Two of these go into each vacuum section, 100 a year, to form the sealing face of a CF160 port whose bolt ring is loose. Behind the port's mating plane, a tube of 150 mm outside and 146 mm bore ends at 9.5 mm and is welded from inside, and the ring's stop shoulder bears at 15 mm; the ring has a 171.4 mm recess with a 0.2 mm chamfer at its mouth, and may arrive tilted or 0.75 mm off centre. The copper gasket measures 171.2 x 152.6 x 2.1 mm, the mate's knife edge stands on 166.1 mm, 0.65 mm from the plane, and the seal is pressed with 183 kN, through a bake at 250 °C.

The mate's edge fixes mine: a tip on 166.1 mm, 0.65 mm under the plane, so that both bite 0.4 mm into the copper. Outside the tip a 20° ramp runs straight out to the rim, since no wall stands in the way.

The part is turned from 304L, with rim and edge in one chucking so that they run true to each other. The rim is 171.2 mm, 0.1 mm a side inside the ring's recess, but only over a land 2.4 mm long. Behind that it tapers by 4°, so a tilted ring doesn't wedge, and it ends in a 30° lead-in. With the ring's chamfer this catches an offset of 1.58 mm, twice what is needed.

The back bears on the ring between 153.5 and 168.6 mm: 183 kN over 3,830 mm² is 48 MPa. The tube sits in a 150.5 mm socket. The 147 mm bore leaves the tube's end standing 0.5 mm proud for the weld.

The model, in FreeCAD:

```python
"""Insert."""

from math import radians, tan

import FreeCAD as App
import Part
from FreeCAD import Vector

TUBE_D = 150
RECESS_D = 171.4
KNIFE_D = 166.1
KNIFE_DEPTH = 0.65
TIP_W = 0.1  # the tip's land, on which its depth is gauged
RAMP_ANGLE = 20
FLANK_W = 0.3  # the knife edge's steep inner side
FLOOR_DEPTH = 1.2
BORE_D = TUBE_D - 3  # follows the stock tube, with a step of 0.5 for the weld
SEAT_DEPTH = 9.5  # where the tube ends and is welded from the bore
SOCKET_D = TUBE_D + 0.5
MOUTH_CHAMFER = 1.5
INSERT_D = RECESS_D - 0.2  # turns in the ring's recess, which also centres the gasket
INSERT_BACK = 15  # the ring's rib bears here
INSERT_LAND, INSERT_TAPER = 4, 4  # the rim fits to this depth and then falls away by these degrees, so a tilted ring doesn't wedge
LEAD_L, LEAD_ANGLE = 1, 30  # leads in a ring that hangs on the tube


def ramp_depth(d):
    """Depth of the knife edge's outer ramp at a diameter."""
    return KNIFE_DEPTH + (d - KNIFE_D) / 2 * tan(radians(RAMP_ANGLE))


def knife_edge(outer_d):
    """Radius and height of floor, flank, tip and ramp."""
    return [(BORE_D / 2, -FLOOR_DEPTH), (KNIFE_D / 2 - TIP_W - FLANK_W, -FLOOR_DEPTH),
            (KNIFE_D / 2 - TIP_W, -KNIFE_DEPTH), (KNIFE_D / 2, -KNIFE_DEPTH), (outer_d / 2, -ramp_depth(outer_d))]


def insert_rim():
    """Radius and height of the land's end, the taper's end and the lead-in's start."""
    taper_r = INSERT_D / 2 - (INSERT_BACK - LEAD_L - INSERT_LAND) * tan(radians(INSERT_TAPER))
    return [(INSERT_D / 2, -INSERT_LAND), (taper_r, LEAD_L - INSERT_BACK), (taper_r - LEAD_L * tan(radians(LEAD_ANGLE)), -INSERT_BACK)]


def socket(back):
    """Radius and height of the tube's socket, from its mouth to its shoulder."""
    return [(SOCKET_D / 2 + MOUTH_CHAMFER, -back), (SOCKET_D / 2, MOUTH_CHAMFER - back),
            (SOCKET_D / 2, -SEAT_DEPTH), (BORE_D / 2, -SEAT_DEPTH)]


points = [Vector(r, 0, z) for r, z in insert_rim() + socket(INSERT_BACK) + knife_edge(INSERT_D)]
profile = Part.Face(Part.makePolygon(points + points[:1]))

result = profile.revolve(Vector(0, 0, 0), Vector(0, 0, 1), 360)
Part.show(result)
```
